A spring holds the wrist of a prosthetic hand shut. This part carries the spring's rear end, and also ends the wrist's movement. All positions are along the spring's axis, forward from the front face of the wrist plate.

- Spring: 8.8 mm outside, 1.7 mm wire, its rear end at −5.5 mm at rest; it pushes back with 130 to 206 N.
- An M2.5 countersunk screw (ISO 10642), put in from behind, pulls the part forward.
- The part slides through a 10.7 mm hole in the 3 mm thick plate and must not catch on its edge.
- After about 3.4 mm of travel it must land centred in a 60° cone, whose mouth is 10.2 mm across at +2 mm and narrows to a 9.1 mm bore.
- A wall stands at −8.3 mm. The screw may be let out by one turn of 0.45 mm.
- Sweat and rain reach it. Yearly need: 5,000.

Every interface is round, so this is a turned part. I choose 316 stainless, since it slides in a wet place and must not seize with rust.

It is a small cup, 10.3 mm across, with 0.2 mm of play a side in the plate. Its 9 mm bore locates the spring. A 2 mm floor puts the spring's end at −5.5 mm and the part's back at −7.5 mm, which leaves 0.8 mm to the wall, enough for one turn of the screw.

The skirt makes the whole part 6.7 mm long, so its nose stands 2.2 mm inside the plate at rest. It is therefore already in the hole and has no edge to find. The nose tapers to 9.5 mm, and its rim meets the cone 0.6 mm inside the mouth, after 3.4 mm of travel. There it bears all round and pulls the screw straight.

A 90 degree countersink, 5.6 mm across, sets the screw's head flush in the back.

The part in OpenSCAD (millimetres):

```openscad
// Spring seat. Along z, with its back on z = 0. Its skirt holds the spring's end and runs in the wrist plate, and its screw's cone centres it.

$fn = 96;

EDGE_BREAK = 0.3;
LINK_CLEAR = 2.7;
LINK_SINK_D = 5.6;
SEAT_D = 10.3;
SEAT_BORE = 9;
SEAT_L = 6.7;
SEAT_FLOOR = 2;
SEAT_NOSE = [0.4, 1];

eps = 0.01;

module countersink_hole(d, sink_d, depth) {
    translate([0, 0, -eps])
        cylinder(d = d, h = depth + 2 * eps);
    // 90 degree cone, widest at z = 0
    translate([0, 0, -eps])
        cylinder(r1 = sink_d / 2 + eps, r2 = 0, h = sink_d / 2 + eps);
}

module seat() {
    r = SEAT_D / 2;
    deep = SEAT_NOSE[0];
    long = SEAT_NOSE[1];
    difference() {
        rotate_extrude()
            polygon([
                [0, 0],
                [r - EDGE_BREAK, 0],
                [r, EDGE_BREAK],
                [r, SEAT_L - long],
                [r - deep, SEAT_L],
                [SEAT_BORE / 2, SEAT_L],
                [SEAT_BORE / 2, SEAT_FLOOR],
                [0, SEAT_FLOOR]
            ]);
        countersink_hole(LINK_CLEAR, LINK_SINK_D, SEAT_L);
    }
}

seat();
```
